- **Job:** top plate of a crane grab's head. The whole grab hangs from it.
- **Datum:** the grab's vertical centre line.
- **Above:** a rotator flange, 180 mm square and flat, with four M16 screws on a 140 mm square.
- **Around it:** four brackets at 90°. Each has two cheeks 6 mm thick, 104 mm apart over their outer faces. Every cheek has a notch that takes the plate's edge from radius 120 to 130; its height will follow the plate. Plate and cheeks are welded together there.
- **Between the brackets:** two feed hoses pass down outside the plate.
- **On one edge:** a rating plate, 70 × 13 mm, held by two 3 mm drive pins 56 mm apart and 8 mm long.
- **Loads:** 16.3 kN hanging. Each bracket can also push inward with 24 kN.
- Outdoors, 150 a year.

The plate must pass 16.3 kN from four screws to eight notches, and leave the hoses a way down.

I cut it by laser from 15 mm S355. It is an octagon: 260 mm across the sides that enter the notches, each side 104 mm long to match a bracket, with the corners cut off between them for the hoses.

Each screw carries 4.1 kN. If a strip 60 mm wide took all of it to the nearest cheek, 59 mm away, the bending stress would be 4,100 × 59 / 2,250 = 107 MPa. The inward push bears on two cheek edges of 6 × 15 mm, at 133 MPa.

The 15 mm edge also has room for the 13 mm rating plate, on a slanting side, with its pin holes drilled at mid-thickness. The screw holes are 17.5 mm. There is a 100 mm hole in the middle. The rotator's seat is masked from paint so that the flange beds on steel.

The part in FreeCAD (millimetres):

```python
"""Deck. Hangs from the rotator, whose flange may cover the middle: the feed hoses pass outside the deck's edge."""

import math
import FreeCAD as App
import Part
from FreeCAD import Vector

BRACKET_HALF = 52
DECK_T = 15
DECK_HALF = 130
DECK_HOLE = 100
FLANGE_SQUARE, FLANGE_HOLE = 140, 17.5  # rotator flange, 4 x M16 on a 140 square
LABEL_AT = (DECK_HALF + BRACKET_HALF) / math.sqrt(2)
LABEL_ANGLE = 45
RIVET_D = 3
RIVET_LEN = 8
RIVET_SPAN = 56


def radial(radius, z, angle=0):
    """A place on the plate's edge, its z axis pointing outward and its x axis down."""
    turn = App.Placement(Vector(0, 0, 0), App.Rotation(Vector(0, 0, 1), angle))
    return turn * App.Placement(Vector(radius, 0, z), App.Rotation(Vector(0, 1, 0), 90))


plan = Part.makePolygon([
    Vector(DECK_HALF, -BRACKET_HALF, 0),
    Vector(DECK_HALF, BRACKET_HALF, 0),
    Vector(BRACKET_HALF, DECK_HALF, 0),
    Vector(-BRACKET_HALF, DECK_HALF, 0),
    Vector(-DECK_HALF, BRACKET_HALF, 0),
    Vector(-DECK_HALF, -BRACKET_HALF, 0),
    Vector(-BRACKET_HALF, -DECK_HALF, 0),
    Vector(BRACKET_HALF, -DECK_HALF, 0),
    Vector(DECK_HALF, -BRACKET_HALF, 0),
])
deck = Part.Face(plan).extrude(Vector(0, 0, DECK_T))

holes = [Part.makeCylinder(DECK_HOLE / 2, DECK_T + 2, Vector(0, 0, -1))]
for x in (-FLANGE_SQUARE / 2, FLANGE_SQUARE / 2):
    for y in (-FLANGE_SQUARE / 2, FLANGE_SQUARE / 2):
        holes.append(Part.makeCylinder(FLANGE_HOLE / 2, DECK_T + 2, Vector(x, y, -1)))

label = radial(LABEL_AT, DECK_T / 2, LABEL_ANGLE)
for y in (-RIVET_SPAN / 2, RIVET_SPAN / 2):
    rivet = Part.makeCylinder(RIVET_D / 2, RIVET_LEN, Vector(0, y, -RIVET_LEN))
    holes.append(rivet.transformed(label.toMatrix()))

result = deck.cut(holes)
Part.show(result)
```
